The lid closes a toy quadcopter's plug-in battery and locks it in the aircraft. Children release it with one finger, many times. We build 200,000 a year.

Datum: floor, aircraft's middle, nose to -y, battery home.
- Tray: polypropylene, rim at z 15.5, walls 0.8 thick, 16.4 mm wide outside, from y -13.8 to 32.5. A rear bulkhead ends at y 20.1, z 14.1. The rear wall has a notch 6 mm wide, open above and down to z 13.3, in which the latch can bend. The cell's foam needs the underside at z 15.5.
- Frame: the deck above is at z 16.5. The tail wall stands from there up, y 29.5 to 30.7. A ledge behind it reaches y 32.6, is 6.9 mm wide, and has its top at z 17.5.
- Inside, a circuit board ends at y -9.8 and a front bulkhead starts at y -8.6.

The battery is pushed home with a thumb and must stop there, not on its contacts. It may not drop out in a 1.5 m fall. Nobody should be able to open it.

Lid, latch and stops are one polypropylene moulding, because the plastic can bend again and again. The plate is 0.8 mm thick.

Nobody may open it, so it is welded ultrasonically. A rib 0.75 mm deep locates it in the tray. On that rib a band 0.4 mm deep is 0.2 mm a side too wide for the mouth, and melts into the wall.

The latch is a tongue 5 mm wide between two slots. It tapers from 2.2 to 1.3 mm, which spreads the bending along it, and it springs from a cross rib that lies on the tray's rear bulkhead. Its barb catches the tail wall from inside with 0.2 mm of play.

Two hooks stop against the wall's outer face and take the thumb's push. Their lips hang on the ledge with 0.05 mm of play, so the tail can't sag and the barb keeps 0.7 mm of catch. The lips lie over the slots, through which the mould's steel reaches them.

A rib in front fills the gap between circuit board and bulkhead and braces both.

CAD program (CadQuery, mm):

```python
"""Battery lid."""

import cadquery as cq

WALL = 0.8  # thickness of the hooks' lips
FAR = 40  # reach of a cutting sketch
RING_Z0 = 16.5
DECK_Z = RING_Z0
DECK_T = 1
BODY_REAR = 30.7
TAIL_WALL = 1.2
LEDGE_L = 1.9
SOCKET_L = 3.2
PACK_Y0 = -13.8
PACK_Z0 = 6.9
PACK_Z1 = DECK_Z - 0.2
PACK_HALF = 8.2
PACK_WALL = 0.8
PACK_SEAM_Z = PACK_Z1 - PACK_WALL
PACK_ROWS = [(PACK_Y0, 7.7, 8.3), (-10.2, PACK_HALF, PACK_Z0), (22, PACK_HALF, PACK_Z0), (33, 7.9, 9.4)]  # the nose tapers to lead into the bay
PACK_REAR = 32.5
PACK_SHOULDER = [(8.05, 27.3), (5.6, PACK_REAR)]
WELD_RIB, WELD_RIB_H, WELD_SHEAR, WELD_DEPTH = 0.7, 0.75, 0.2, 0.4  # ultrasonic shear joint: rib, and the band on it that melts
LATCH_HALF, LATCH_ROOT_Y, LATCH_TIP_Y, LATCH_GAP, GUARD_X, GUARD_Y = 2.5, 20.8, 35.5, 1.1, 4.7, 34
LATCH_ROOT_T = 2.2
LATCH_TIP_T = 1.3
LATCH_BARB = 0.95
LATCH_PLAY, LATCH_RAMP_L, HOOK_T, HOOK_LIP = 0.2, 2.8, 0.9, 0.85
GUARD_BOARD_Y = PACK_Y0 + SOCKET_L
GUARD_BOARD_SIZE = (14.2, 7, 0.8)
BOARD_SLOT_X = 6.55
BULKHEAD_Y = -8.6
CELL_SIZE = (14, 26, 6.8)  # pouch cell 681426
CELL_PAD_ROOM = 1
CELL_Y0 = BULKHEAD_Y + PACK_WALL + CELL_PAD_ROOM
CELL_Y1 = CELL_Y0 + CELL_SIZE[1]


def both_sides(points):
    """An outline from its left half."""
    return points + [(-x, y) for x, y in reversed(points) if x]


def prism(plane, points, reach=FAR):
    """An outline on a plane, run through to both sides."""
    return cq.Workplane(plane).polyline(points).close().extrude(reach, both=True)


def block(x0, x1, y0, y1, z0, z1, taper=0):
    """A drafted block that has these sizes at z0 and narrows toward z1, up or down."""
    return (
        cq.Workplane("XY", origin=((x0 + x1) / 2, (y0 + y1) / 2, z0))
        .rect(abs(x1 - x0), abs(y1 - y0))
        .extrude(z1 - z0, taper=taper)
    )


def pack_plan(inset=0.0):
    """The tray's outline at the seam, so far inside its skin."""
    points = both_sides([*[(half, y) for y, half, _ in PACK_ROWS[:-1]], *PACK_SHOULDER])
    plan = cq.Workplane("XY", origin=(0, 0, PACK_SEAM_Z)).polyline(points).close()
    return plan.offset2D(-inset, "intersection") if inset else plan


def weld_rib(outer, depth):
    """Runs round under the lid, so far inside the tray's skin, from one side of the latch to the other."""
    return (
        pack_plan(outer).extrude(-depth)
        .cut(pack_plan(PACK_WALL + WELD_RIB).extrude(-depth))
        .cut(cq.Workplane("XY").box(FAR, FAR, FAR).translate((0, BODY_REAR + FAR / 2, PACK_SEAM_Z)))
    )


def tail_hook():
    """Stops the cartridge on the frame's tail wall and hangs it on the ledge, so that the latch can't lose its catch. The lip lies over the latch's slot, through which it is moulded."""
    post, seat, rear = LATCH_HALF + LATCH_GAP, DECK_Z + DECK_T + 0.05, BODY_REAR + LEDGE_L - 0.1
    lip = prism(
        "YZ",
        [(BODY_REAR, seat + 0.3), (BODY_REAR + 0.4, seat), (rear, seat), (rear, seat + WALL), (BODY_REAR, seat + WALL)],
        HOOK_LIP / 2,
    ).translate((post - HOOK_LIP / 2, 0, 0))
    return lip.union(block(post, post + HOOK_T, BODY_REAR, rear, PACK_Z1, seat + WALL))


def make_battery_lid():
    """The frame's tail wall stands between the latch's barb and two hooks, which take the thumb's push.
    The weld rib's free end locates the lid. Above it a band is wider than the tray's mouth, and melts into the tray's wall as the horn drives the lid home."""
    catch_y, rib_y, root_y, root_z = BODY_REAR - TAIL_WALL - LATCH_PLAY, CELL_Y1 + 0.15, LATCH_ROOT_Y + LATCH_GAP / 2, PACK_Z1 - LATCH_ROOT_T
    inner = PACK_HALF - PACK_WALL - 0.15
    guard = (
        cq.Workplane("XY", origin=(0, 0, PACK_SEAM_Z))
        .polyline([(GUARD_X - 0.6, PACK_REAR - 0.1), (GUARD_X + 0.6, PACK_REAR - 0.1), (GUARD_X + 0.3, GUARD_Y), (GUARD_X - 0.3, GUARD_Y)])
        .close()
        .extrude(PACK_WALL)
    )
    lid = pack_plan().extrude(PACK_WALL).union(guard).union(guard.mirror("YZ"))
    lid = lid.faces(">Z").edges("<Y").chamfer(0.35)
    lid = lid.union(weld_rib(PACK_WALL + 0.02, WELD_RIB_H)).union(weld_rib(PACK_WALL - WELD_SHEAR, WELD_DEPTH))
    # the latch tapers from a cross rib, which lies on the tray's rear bulkhead
    lid = lid.union(block(-inner, inner, rib_y, root_y, PACK_SEAM_Z, root_z))
    lid = lid.union(prism("YZ", [(rib_y, root_z), (root_y, root_z), (LATCH_TIP_Y, PACK_Z1 - LATCH_TIP_T), (LATCH_TIP_Y, PACK_Z1), (rib_y, PACK_Z1)], LATCH_HALF))
    slots = (
        cq.Workplane("XY", origin=(0, 0, PACK_Z1))
        .pushPoints([(side * (LATCH_HALF + LATCH_GAP / 2), (LATCH_ROOT_Y + FAR) / 2) for side in (1, -1)])
        .slot2D(FAR - LATCH_ROOT_Y, LATCH_GAP, 90)
        .extrude(-LATCH_ROOT_T)
    )
    lid = lid.cut(slots)
    lid = lid.union(prism("YZ", [(catch_y - LATCH_RAMP_L, PACK_Z1), (catch_y - 0.4, PACK_Z1 + LATCH_BARB), (catch_y, PACK_Z1 + LATCH_BARB), (catch_y, PACK_Z1)], LATCH_HALF - 0.6))
    lid = lid.union(prism("YZ", [(LATCH_TIP_Y - 1.2, PACK_Z1), (LATCH_TIP_Y - 1, PACK_Z1 + 0.5), (LATCH_TIP_Y - 0.3, PACK_Z1 + 0.5), (LATCH_TIP_Y, PACK_Z1 + 0.2), (LATCH_TIP_Y, PACK_Z1)], LATCH_HALF))
    lid = lid.union(tail_hook()).union(tail_hook().mirror("YZ"))
    # a rib between the protection board and the front bulkhead braces both
    return lid.union(block(0.5 - BOARD_SLOT_X, BOARD_SLOT_X - 0.5, GUARD_BOARD_Y + GUARD_BOARD_SIZE[2] + 0.02, BULKHEAD_Y, PACK_SEAM_Z, PACK_SEAM_Z - 1.5, 4))


result = make_battery_lid()
```
